- The pistol grip of a one-handed tape gun. It also carries a swinging tape guide at its nose.
- Datum: the guide's pivot axis, where it meets the side plate; x to the back, y up, z out of the plate.
- Side plate: 1.52 mm thick, 7.2 mm holes at x = 16 and 46, screws of 4.2 mm from behind.
- Pivot pin: 5 mm, 38 long, with a head 8 across and 1.6 high against the plate.
- Guide: two ears, 14.2 mm over both, centred at z = 27. Opened 35 degrees, they must stop on a face 7 mm behind the pin. A spring leg rests there too.
- Tape roll: axis at (49.5, 76.5), radius 65.
- Red trim strip, 58 x 11 x 1.5 mm with round ends, flush in the outer face.
- Load: 100 N on a roller at (-36.8, 26.8), held by the hand; 20 N of thumb force on the guide.
- Colour: grey. 100,000 a year; one slide in the mould.

ABS is tough enough for a grip and moulds in the required grey. The mould parts on the middle plane, z = 27, and every pocket opens to one side or the other. The grip is a 2.4 mm web with 2 mm ribs at 8.4 mm pitch, so a hand-filling shape about 26 mm thick has no solid core to sink.

The head is 54 mm wide and hollow from both faces. Its top stays 67.2 mm from the roll's axis, 2.2 mm clear of a full roll. A 15 mm slot takes the guide's ears with 0.4 mm each side, and its back is their stop. This slot runs across the draw and uses the one slide.

The screw bosses end in spigots, 6.9 mm across and 1.3 long. Leaning puts about 240 N on one, or 31 MPa, so the screws need only clamp. A third boss stops 2 mm short of the plate and traps the pin's head with 0.4 mm of float. Cross ribs and a rest at the nose carry the trim strip.

The part in FreeCAD (millimetres):

```python
"""Handle. The origin is on the guide's pivot axis in the middle plane, 27 mm out from the side plate; the plate's face is at z = -27."""

import FreeCAD as App
import Part
from FreeCAD import Vector
from math import cos, degrees, hypot, radians, sin, tan

DRAFT = 0.6
SLOPE = tan(radians(DRAFT))
GLUE_GAP, EDGE_R = 0.1, 0.6
PLATE_PILOT = 3.4
SPIGOT_D, SPIGOT_H = 6.9, 1.3  # each boss enters the plate and takes the shear; its screw swells it tight
HEAD_L, HEAD_R, HEAD_W, SLOT_W, SLOT_BACK, COVER_W = 47, 9, 54, 15, 7, 11
HEAD_WALL, WEB, HEAD_RIB, SLOT_WALL, COVER_T = 2.4, 2.4, 2, 3, 1.5
HANDLE_SCREWS, HANDLE_BOSS_D, PIN_SEAT_D, PIN_BOSS_D = (16, 46), 9, 5.2, 8.6
COVER_RIBS, NOSE_REST = (6, 16, 31, 46), 3.4  # the cover lies on these ribs, and on a rest ahead of the pin
RIDGE_FIRST, RIDGE_PITCH, RIDGES, RIDGE_L, RIDGE_R, RIDGE_H = 44, 3.9, 16, 41, 0.8, 0.5
GRIP_PITCH, GRIP_RIB, GRIP_WALL, BUTT_WALL = 8.4, 2, 3.8, 2.2
GRIP = [(28, 54.5, 22), (31, 58.5, 16), (34.5, 61.5, 13.4), (34, 63.8, 13), (31.5, 66.1, 13), (33.5, 68.4, 13), (36.5, 70.7, 13),
        (38.5, 73, 13), (39.5, 75.3, 13), (39.5, 77.5, 13), (38.5, 78.8, 13), (37, 79, 12.5), (35.5, 77.5, 11.5)]  # front, back, half thickness at each pitch
BUTT = [(4, 35.5, 75.5, 10.5), (7.5, 37.5, 73, 9), (9.5, 41, 69.5, 8)]  # below the last rib, then as above
NECK_POCKET = (-3, 29, 55.5, 0)  # where the first pocket starts, behind the head; the back wall meets the head at full thickness
PIN_HEAD_H = 1.6
PIN_FLOAT = 0.4
PIVOT_Z = HEAD_W / 2
ORIGIN, Z_AXIS = Vector(0, 0, 0), Vector(0, 0, 1)


def polar(r, angle):
    return (r * cos(radians(angle)), r * sin(radians(angle)))


def polygon_face(points):
    return Part.Face(Part.makePolygon(points + points[:1]))


def frustum(lower, z0, upper, z1):
    """A flat-sided block from one outline of points (x, y) at z0 to another at z1."""
    lower = [Vector(x, y, z0) for x, y in lower]
    upper = [Vector(x, y, z1) for x, y in upper]
    sides = [[lower[i - 1], lower[i], upper[i], upper[i - 1]] for i in range(len(lower))]
    return Part.Solid(Part.Shell([polygon_face(points) for points in [lower, upper] + sides]))


def drafted_block(x, length, width, height):
    """A block on the middle plane, centred on (x, 0), that narrows upward by the draft."""
    def outline(inset):
        a, b = length / 2 - inset, width / 2 - inset
        return [(x - a, -b), (x + a, -b), (x + a, b), (x - a, b)]

    return frustum(outline(0), 0, outline(SLOPE * height), height)


def taper_pin(d, start, end, at=(0, 0)):
    """A round post or core pin along z that narrows by the draft from start to end."""
    length = end - start
    return Part.makeCone(d / 2, d / 2 - SLOPE * length, length, Vector(at[0], at[1], start))


def spigot(z, at):
    """The end of a screw boss, which enters the side plate below z"""
    radius = SPIGOT_D / 2
    profile = [(0, 0), (radius, 0), (radius, 0.2 - SPIGOT_H), (radius - 0.2, -SPIGOT_H), (0, -SPIGOT_H)]
    end = polygon_face([Vector(x, 0, h) for x, h in profile]).revolve(ORIGIN, Z_AXIS, 360)
    return end.translated(Vector(at[0], at[1], z))


def grip_section(y, front, back, half):
    curve = Part.BezierCurve()
    curve.setPoles([
        Vector(front, y, 0),
        Vector(front + 0.5, y, half * 4 / 3),
        Vector(back - 0.5, y, half * 4 / 3),
        Vector(back, y, 0),
    ])
    return Part.Wire([curve.toShape(), Part.makeLine(Vector(back, y, 0), Vector(front, y, 0))])


def grip_half():
    """One side of the grip: an oval loft with a pocket between each two ribs."""
    last = -GRIP_PITCH * (len(GRIP) - 1)
    rows = [(-GRIP_PITCH * k, *row) for k, row in enumerate(GRIP)]
    butt = [(last - below, *row) for below, *row in BUTT]
    loft = Part.makeLoft([grip_section(*row) for row in rows + butt], True, False, False, 8)
    # draft on the butt
    tip = butt[-1][0]
    blank = polygon_face([Vector(0, tip, 0), Vector(0, tip + 1, 30), Vector(0, 5, 30), Vector(0, 5, 0)])
    grip = blank.extrude(Vector(100, 0, 0)).common(loft)
    ends = rows[1:] + [(tip + BUTT_WALL - GRIP_RIB / 2, *butt[-2][1:])]
    ends[0] = NECK_POCKET
    depth = PIVOT_Z - 2
    gap = depth * tan(radians(1))
    for (y0, front0, back0, _), (y1, front1, back1, _) in zip(ends, ends[1:]):
        y0, y1 = y0 - GRIP_RIB / 2, y1 + GRIP_RIB / 2
        front0, front1 = front0 + GRIP_WALL, front1 + GRIP_WALL
        back0, back1 = back0 - GRIP_WALL, back1 - GRIP_WALL
        # drawn at the floor's size, widened to the mouth
        floor = [(front0, y0), (front1, y1), (back1, y1), (back0, y0)]
        f, b = (front1 - front0) / (y1 - y0), (back1 - back0) / (y1 - y0)
        df, db = gap * hypot(1, f), gap * hypot(1, b)
        mouth = [
            (front0 + f * gap - df, y0 + gap),
            (front1 - f * gap - df, y1 - gap),
            (back1 - b * gap + db, y1 - gap),
            (back0 + b * gap + db, y0 + gap),
        ]
        grip = grip.cut(frustum(floor, WEB / 2, mouth, WEB / 2 + depth))
    return grip


def head_outline(r, start, end):
    """The head's long round shape, which narrows by the draft from start to end."""
    (z0, r0), (z1, r1) = sorted([(start, r), (end, r - SLOPE * abs(end - start))])
    nose = Part.makeCone(r0, r1, z1 - z0, Vector(0, 0, z0), Z_AXIS, 180).rotated(ORIGIN, Z_AXIS, 90)
    back = nose.rotated(ORIGIN, Z_AXIS, 180).translated(Vector(HEAD_L, 0, 0))
    middle = polygon_face([Vector(0, -r0, z0), Vector(0, r0, z0), Vector(0, r1, z1), Vector(0, -r1, z1)])
    return middle.extrude(Vector(HEAD_L, 0, 0)).multiFuse([nose, back]).removeSplitter()


def guide_slot(reach=2 * HEAD_R):
    """The slot for the guide's ears, opening toward the nose."""
    back, mouth = SLOT_W / 2, SLOT_W / 2 + SLOPE * reach
    points = [(SLOT_BACK, -back), (SLOT_BACK, back), (SLOT_BACK - reach, mouth), (SLOT_BACK - reach, -mouth)]
    return polygon_face([Vector(x, -1.5 * HEAD_R, z) for x, z in points]).extrude(Vector(0, 3 * HEAD_R, 0))


def head_room(r, ribs, extras):
    """The hollow in one side of the head, around the slot's walls, its cross ribs and its bosses or rests"""
    room = head_outline(r, PIVOT_Z, WEB / 2)
    room = room.cut(drafted_block(0, 2 * (SLOT_BACK + HEAD_WALL), 3 * HEAD_R, SLOT_W / 2 + SLOT_WALL))
    for x in ribs:
        room = room.cut(drafted_block(x, HEAD_RIB, 3 * HEAD_R, PIVOT_Z - COVER_T))
    for extra in extras:
        room = room.cut(extra)
    return room.removeSplitter()


along = [RIDGE_FIRST - k * RIDGE_PITCH for k in range(RIDGES)]
r, wall = HEAD_R + RIDGE_H - RIDGE_R, SLOT_W / 2 + SLOT_WALL
ridges = [(x, r) if x > 0 else polar(r, 90 - degrees(x / HEAD_R)) for x in along]
rest = drafted_block(-NOSE_REST - HEAD_R / 2, HEAD_R, HEAD_RIB, PIVOT_Z - COVER_T)
bosses = [taper_pin(PIN_BOSS_D, 0, PIVOT_Z - PIN_HEAD_H - PIN_FLOAT), *(taper_pin(HANDLE_BOSS_D, 0, PIVOT_Z, (x, 0)) for x in HANDLE_SCREWS)]

handle = head_outline(HEAD_R, 0, PIVOT_Z)
handle = handle.makeFillet(EDGE_R, [edge for edge in handle.Edges if edge.BoundBox.ZMin > PIVOT_Z - 0.01])
for at in ridges:
    handle = handle.fuse(taper_pin(2 * RIDGE_R, 0, RIDGE_L / 2, at))
handle = handle.fuse(grip_half()).removeSplitter()
handle = handle.fuse(handle.mirror(ORIGIN, Z_AXIS)).removeSplitter()
handle = handle.cut(head_room(COVER_W / 2 + GLUE_GAP, COVER_RIBS, [rest]))
handle = handle.cut(head_room(HEAD_R - HEAD_WALL, HANDLE_SCREWS, bosses).mirror(ORIGIN, Z_AXIS))
for x in HANDLE_SCREWS:
    handle = handle.fuse(spigot(-PIVOT_Z, (x, 0)))
handle = handle.cut(guide_slot())
handle = handle.cut(Part.makeCylinder(PIN_SEAT_D / 2, 2 * HEAD_W, Vector(0, 0, -HEAD_W)))
handle = handle.cut(taper_pin(PIN_SEAT_D + 2 * SLOPE * (PIVOT_Z - wall), -PIVOT_Z, -wall))
for x in HANDLE_SCREWS:
    handle = handle.cut(taper_pin(PLATE_PILOT, -PIVOT_Z - SPIGOT_H, -WEB, (x, 0)))

result = handle.removeSplitter()
Part.show(result)
```
